- Joins a hanger to the top of an overhead rail, anywhere along it, without drilling the rail.
- Datum: middle of the rail's head. The head is flat, 34 mm wide and 3 mm thick, with a weld seam along its centre line.
- Above: an M16 stud on the vertical centre line. It reaches down to 2 mm over the head, and its collar or nut seats 30 mm over the head.
- Beside: two hooked plates reach under the head. Their flat inner faces stand 50 mm apart. Each has two 9 mm holes, 58 mm apart along the rail and 18 mm over the head.
- The part must also draw the hooks up tight, whatever the rail's tolerance.
- Pull: up to 2.1 kN, straight up.
- Indoors; 1,200 a year.

The block has to carry a stud, hold two hooks and tighten them. A piece of 50 x 30 mm flat bar, sawn 80 mm long, already has the right width between the hooks and the right height under the collar. Only drilling and tapping remain, then zinc plating.

The M16 thread runs right through, so the stud gets 28 mm of engagement and its nut can lock it at any angle. Two 9 mm cross holes take the hooks' bolts; 2.1 kN over four shear planes is about 530 N each. The set screws load the bolts too: tightened to 2.1 kN together, they keep the hooks tight under that pull. The pull then takes part of their push away, so each plane carries more than 530 N but less than 1.05 kN. That is still little for an M8 bolt.

For tightening I add two M8 set screws that press on the head and lift the block against the hooks. They stand 12 mm to either side of the centre line, clear of the weld seam, and 17 mm to either side of the stud, diagonally, so their push is balanced about it. That leaves 8.8 mm of steel between the M16 thread and each set screw.

CAD program (build123d, mm):

```python
"""Clamp block. Two set screws bear on the rail and draw the hooks up under its head. The stud ends clear of the rail, so its nut locks it at any angle."""

from build123d import *

CLAMP_L = 80
CLAMP_W = 50
CLAMP_H = 30
CLAMP_BOLT_X = 29
CLAMP_BOLT_Z = 18
CLAMP_SCREWS = [(17, -12), (-17, 12)]
CLEAR = {3: 3.4, 4: 4.5, 5: 5.5, 6: 6.6, 8: 9, 10: 11, 12: 13.5, 16: 17.5}
ON_BASE = (Align.CENTER, Align.CENTER, Align.MIN)


def holes(plane, spots, d, depth=None):
    with Locations(*[plane.location * Pos(*spot) for spot in spots]):
        Hole(d / 2, depth)


with BuildPart() as piece:
    Box(CLAMP_L, CLAMP_W, CLAMP_H, align=ON_BASE)
    holes(Plane.XY, [(0, 0)], 16)  # M16 for the stud
    holes(Plane.XY, CLAMP_SCREWS, 8)
    holes(Plane.XZ, [(-CLAMP_BOLT_X, CLAMP_BOLT_Z), (CLAMP_BOLT_X, CLAMP_BOLT_Z)], CLEAR[8])

result = piece.part
```
